A free-running track wheel needs a fixed axle on the outside of a robot's hull. Distances run outward from the hull plate's outer face, in mm.
- Hull plate: 1.5 thick, with a level slot 6.3 wide in which the axle shifts to tighten the track.
- Wheel: two ball bearings, bore 5, inner rings 6.9 outside, outer rings from 9.4. The pair spans 14 to 33.
- An M3 x 40 screw comes in from outside through a cap, passes the axle and the slot, and pulls on a nut inside with 1,500 N. This force must not reach the balls.
- The cap bears on the axle's outer end and holds the wheel on.
- Track and weight together press with 32 N across the axis at 23.5. Turning adds 9 N along the axis, at the wheel's rim, 37 from it.
- The axle must not slip under 30 N along the slot.
- 600 a year; dust and wiping.

The clamping screw runs through the axle, so the axle is a tube, turned from stainless 303. Its 4.99 mm journal is 19.2 mm long for 19 mm of bearings. The cap therefore seats on the journal's end, and the wheel keeps 0.2 mm of end play whatever the screw's pull.

At the journal's root the loads give (32 x 9.5 + 9 x 37) / 9.6 = 66 MPa, and the clamp adds 1,500 / 10.5 = 143 MPa. That makes 209 MPa, with 211 MPa at the chamfered outer end; the steel yields at about 240 MPa.

A 12 mm body gives a broad foot on the hull plate, where friction holds 0.15 x 1,500 = 225 N. A 6.8 mm land next to the bearing touches its inner ring only.

A 6 mm pilot guides the post in its slot; at 1.3 mm long it lets the body seat first. The hole widens from 3.2 to 3.4 mm toward the hull, so the entering screw meets no ledge.

CAD program (build123d, mm):

```python
"""Idler post."""

import math
from build123d import *

TRACK_X = 74.5  # middle of each track
DISC_T = 2
SPACER_L = 13
SHEET = 1.5
HULL_X = 51  # outside of each side plate
M3_HOLE = 3.2  # bore for the M3 screw
M3_CLEAR = 3.4
EDGE = 0.3  # lead-in chamfers
DRILL_POINT = 140
BEARING_BORE = 5
FLANGE_T = 1
IDLER_HUB_L = SPACER_L + 2 * DISC_T
JOURNAL_D = BEARING_BORE - 0.01
LAND_D, LAND_L = 6.8, 0.5  # touches an inner ring only
POST_D = 12
STACK_L = IDLER_HUB_L + 2 * FLANGE_T  # over both bearings
STACK_X = (TRACK_X - STACK_L / 2, TRACK_X + STACK_L / 2)
POST_L = STACK_X[0] - HULL_X  # from the side plate to the first bearing
END_PLAY = 0.2  # the cap seats on the journal's end, so the post screw never loads the balls
JOURNAL_L = STACK_L + END_PLAY
PILOT_D, PILOT_L = 6, SHEET - 0.2
POST_MOUTH_L = 16  # drilled wider from the wall end, so that the screw meets no ledge
DOWN = (Align.CENTER, Align.CENTER, Align.MAX)


def drilled(d, depth, thread_d=0, thread_l=0):
    """A blind hole from z = 0 down, with its drill point; a thread is drawn at its major diameter."""
    with BuildPart() as hole:
        with BuildSketch(Plane.XZ):
            Polygon((0, 0), (0, -depth - d / 2 / math.tan(math.radians(DRILL_POINT / 2))), (d / 2, -depth), (d / 2, 0), align=None)
        revolve(axis=Axis.Z)
        if thread_d:
            Cylinder(thread_d / 2, thread_l, align=DOWN)
    return hole.part


def post_profile():
    """Radius and z; z = 0 is the face that bears on the side plate."""
    p, r, land, j = PILOT_D / 2, POST_D / 2, LAND_D / 2, JOURNAL_D / 2
    body, top = POST_L - LAND_L, POST_L + JOURNAL_L
    return [(p - EDGE, -PILOT_L), (p, EDGE - PILOT_L), (p, 0), (r - EDGE, 0), (r, EDGE), (r, body - EDGE), (r - EDGE, body),
            (land, body), (land, POST_L), (j, POST_L), (j, top - EDGE), (j - EDGE, top)]


top, bore, mouth = POST_L + JOURNAL_L, M3_HOLE / 2, drilled(M3_CLEAR, POST_MOUTH_L)
with BuildPart() as post:
    with BuildSketch(Plane.XZ):
        Polygon((bore, -PILOT_L), *post_profile(), (bore, top), align=None)
    revolve(axis=Axis.Z)
    with Locations(Location((0, 0, -PILOT_L), (180, 0, 0))):
        add(mouth, mode=Mode.SUBTRACT)

result = post.part
```
